One long side wall of a hollow pedestal that carries laser optics, at most 300 kg in all, partly overhanging at the front.

Measured from the wall's lower front corner:

- It stands on a foot plate and carries a top plate whose underside is 2,038.7 mm higher. The pedestal is 750 mm long.
- The two end walls meet its inner face at front and rear. All joints are welded.
- A flat fume duct, 203.2 × 101.6 mm outside, passes through the wall directly under the top plate, centred at 435 mm. It is laid in from above before the top plate goes on.
- A lamp's 4 mm lead comes out at 420 mm, 1,818 mm up, through a rubber grommet for a 16 mm hole.
- Stiffness matters more than strength. Indoors, painted. Yearly need: 20.

A flat plate at the outside of a closed box gives the most stiffness for its weight, so the wall is one rectangle of 6.35 mm S235, 750 × 2,038.7 mm. Laser cutting makes every opening in the same run, and the plate is thick enough to weld all round without much warping.

The duct must drop in from above, so its passage is a notch in the upper edge, 206 mm wide and 103 mm deep. The duct's own size would leave no play: a box section this wide can be about 1 mm over size, and then it wouldn't drop in, or it would hold the top plate off. The larger notch leaves 1.4 mm at each side and in height, which the welds fill, and the top plate closes the notch. About 544 mm of edge is then left to carry the top.

A single 16 mm hole takes the lamp's grommet, below the notch. Six 80 mm holes stand in a row 454 mm up, 104 mm apart. That row is the weakest section: 270 × 6.35 = 1,715 mm². If this wall alone bore the 3 kN, it would see under 2 MPa of plain compression.

The part in CadQuery (millimetres):

```python
"""Pedestal side, drawn lying flat: x runs from front to rear, y runs up the wall, and the outer face lies on z = 0."""

import cadquery as cq

POST = 101.6
SKID = 177.8
DECK = 6.35
SLAB = 19.05
PAD_T = 25.4
PAD_TOP = SKID + PAD_T
PANEL_HOLE = 16
LASER_Z = 2280
PEDESTAL_Y = 4185
PEDESTAL_L = 750
PEDESTAL_H = LASER_Z - PAD_TOP - 2 * SLAB
LAMP_LEAD = (4230, 2040)
DUCT_W = 384
DUCT_START = 165
DUCT_L = 1893
FLANGE_T = 3.04
THROAT_R, BEND_LEAD = 70, 20
BEND_START = DUCT_START + 2 * DUCT_L + 4 * FLANGE_T
BEND_REACH = DUCT_W / 2 + THROAT_R + BEND_LEAD
STACK_X = 1198
TEE_Z = 2630
BRANCH_R = 300
BRANCH_RUN = 310
BRANCH_MOUTH = (STACK_X + BRANCH_R + BRANCH_RUN, BEND_START + BEND_REACH, TEE_Z - BRANCH_R)
SUCTION_PIPE_W, SUCTION_PIPE_H, SUCTION_PIPE_WALL = 203.2, POST, 2
PIPE_PLAY = 1.4  # at each side of the pipe and in height, for a box section that is over size


def pipe_notched(wall, x):
    """The suction pipe lies in a notch in a pedestal wall's upper edge"""
    notch = (
        cq.Workplane("XY")
        .center(x, PEDESTAL_H)
        .rect(SUCTION_PIPE_W + 2 * PIPE_PLAY, 2 * (SUCTION_PIPE_H + PIPE_PLAY))
        .extrude(DECK)
        .edges("|Z")
        .fillet(2 * SUCTION_PIPE_WALL)
    )
    return wall.cut(notch)


wall = (
    cq.Workplane("XY")
    .box(PEDESTAL_L, PEDESTAL_H, DECK, centered=False)
    .pushPoints([(PEDESTAL_L / 2 + 104 * (k - 2.5), 454) for k in range(6)])
    .circle(80 / 2)
    .cutBlind(DECK)
    .pushPoints([(LAMP_LEAD[0] - PEDESTAL_Y + PEDESTAL_L / 2, LAMP_LEAD[1] - PAD_TOP - SLAB)])
    .circle(PANEL_HOLE / 2)
    .cutBlind(DECK)
)

result = pipe_notched(wall, BRANCH_MOUTH[1] - PEDESTAL_Y + PEDESTAL_L / 2)
```
